- Rear bumper and counterweight of a 1,400 kg reach truck: at least 170 kg.
- Datum: middle of the load axle; x rearwards, z from the floor.
- It fixes to two upright plates, rear faces at x = 1,425, z = 90 to 240, reaching out to y = ±504. Each has two 22 mm holes for screws, at y = ±372, z = 125 and 205.
- Outside the plates the truck's legs end at x = 1,318; their sides are at y = ±638.
- The steered wheel sweeps a 176 mm radius about x = 1,300.
- Stay within a 1,600 mm radius of the datum and y = ±645, so that the tail clears when turning.
- A safety scanner, 70 mm wide, hangs at the rear centre. Its back is at x = 1,522 and its two M5 screws are 46 mm apart at z = 160. A hood over its plug has two M6 screws, 124 mm apart, at x = 1,542 on top.
- Pads below, at x = 1,385, y = ±560, catch a leaning truck: up to 20 kN on one.
- Quantity: 300 a year.

Weight is wanted as far back as possible, so the bumper is solid. I flame-cut it from 150 mm S235 plate, the height of the plates it meets. Its strength is not critical, and one profile cut gives the whole plan.

The rear follows a 1,592 mm radius about the load axle, which fills the allowed swing. Corners of 150 mm lead into the flanks at y = ±638. A 195 mm radius clears the turning wheel by about 19 mm. The scanner's notch is 76 mm wide. Between notch and wheel room 27 mm of steel remains. The plan measures about 0.161 m², so the mass is 0.161 × 0.15 × 7,850 = 190 kg.

Arms reach forward outside the upright plates and give the pads solid metal above them. Four M20 blind threads, 40 mm deep, at y = ±372 hold the bumper. A pad's 20 kN loads the nearer pair with 20 × 932 / 744 = 25 kN, or 51 MPa in shear.

CAD program (build123d, mm):

```python
"""Bumper. Solid steel: it is also the counterweight that a lithium battery needs. z = 0 is its underside, 90 above the floor."""

import math
from build123d import *

CUT, SIDES = Mode.SUBTRACT, (-1, 1)
FRONT = Rot(0, -90, 0)
REAR = Rot(0, 90, 0)
PITCH = {3: 0.5, 4: 0.7, 5: 0.8, 6: 1, 8: 1.25, 10: 1.5, 12: 1.75, 16: 2, 20: 2.5}
PLATE = 25
GAP = 4
RAIL_WIDE = 50
RAIL_WALL = 14
OUTER_Y = 400
PAD = 18
SHIM, SHIMS = 1, 3
SLED_Y = OUTER_Y + PAD + SHIMS * SHIM + PLATE
LEG_IN = SLED_Y + GAP
LEG_OUT = 638
LEG_Z = 90
LEG_TOP = 240
LEG_WALL = 18
LEG_WEB = LEG_IN + RAIL_WIDE - RAIL_WALL + LEG_WALL
LEG_HIGH = LEG_TOP - LEG_Z
LEG_END = 1400
BUMPER_R = 1592
BUMPER_CORNER = 150
BUMPER_X = 1320
WHEEL_ROOM = 195
SCANNER_NOTCH = (1522, 76)
SCANNER_Z = 160
BUMPER_BOLTS = [(372, 125), (372, 205)]
STEER_X = 1300


def outline(points):
    """A face through (u, v) corners; a third number rounds that corner."""
    face = Face(Wire.make_polygon([p[:2] for p in points]))
    for p in points:
        if len(p) > 2:
            face = face.fillet_2d(p[2], [face.vertices().sort_by_distance((p[0], p[1], 0))[0]])
    return face if face.normal_at().Z > 0 else -face


def both_sides(points):
    """The corners of one half, and their mirror images across v = 0."""
    return points + [(p[0], -p[1], *p[2:]) for p in reversed(points) if p[1]]


def spun(profile, mode=Mode.ADD):
    """A feature revolved from (r, z) corners at each current location."""
    add(Solid.revolve(Plane.XZ * outline(profile), 360, Axis.Z), mode=mode)


def blind_threads(spots, m, depth, pitch=0):
    """Tapped blind holes: the thread at its major diameter, then the tap drill with its point."""
    core, end = round(m - (pitch or PITCH[m]), 1) / 2, depth + 3 * PITCH[m]
    with Locations(*spots):
        spun([(0, 0), (m / 2, 0), (m / 2, -depth), (core, -depth), (core, -end), (0, -end - 0.6 * core)], CUT)


def grid(x, y, z=0):
    """The corners of a rectangle about the origin; a side of 0 gives two places."""
    return [Pos(a, b, z) for a in sorted({-x / 2, x / 2}) for b in sorted({-y / 2, y / 2})]


def on(places, spots):
    return [place * spot for place in places for spot in spots]


BUMPER_HOLES = [Pos(LEG_END + PLATE, side * y, z) * FRONT for side in SIDES for y, z in BUMPER_BOLTS]
SCANNER, SCANNER_HOLES = Pos(SCANNER_NOTCH[0], 0, SCANNER_Z) * REAR, grid(0, 46)
SCANNER_HOOD, SCANNER_HOOD_HOLES = Pos(1542, 0, LEG_TOP), grid(0, 124)


def bumper_plan(grow):
    """The swept circle about the load axle, rounded into the legs' sides."""
    centre = Vector(math.sqrt((BUMPER_R - BUMPER_CORNER) ** 2 - (LEG_OUT - BUMPER_CORNER) ** 2), LEG_OUT - BUMPER_CORNER)
    touch, wide = centre.normalized() * (BUMPER_R + grow), LEG_OUT + grow
    with BuildSketch() as flat:
        with BuildLine():
            Polyline((BUMPER_X, 0), (BUMPER_X, wide), (centre.X, wide))
            RadiusArc((centre.X, wide), touch, BUMPER_CORNER + grow)
            RadiusArc(touch, (BUMPER_R + grow, 0), BUMPER_R + grow)
            mirror(about=Plane.XZ)
        make_face()
    return flat.sketch


home = Pos(0, 0, -LEG_Z)
with BuildPart() as bumper:
    with BuildSketch():
        add(bumper_plan(0))
        add(outline(both_sides([(LEG_END + PLATE, LEG_WEB + 3), (STEER_X, LEG_WEB + 3)])), mode=CUT)
        with Locations((STEER_X, 0)):
            Circle(WHEEL_ROOM, mode=CUT)
        add(outline(both_sides([(BUMPER_R + 5, SCANNER_NOTCH[1] / 2), (SCANNER_NOTCH[0], SCANNER_NOTCH[1] / 2, 5)])), mode=CUT)
    extrude(amount=LEG_HIGH)
    blind_threads(on([home], BUMPER_HOLES), 20, 40)
    blind_threads(on([home * SCANNER], SCANNER_HOLES), 5, 13)
    blind_threads(on([home * SCANNER_HOOD], SCANNER_HOOD_HOLES), 6, 12)

result = bumper.part
```
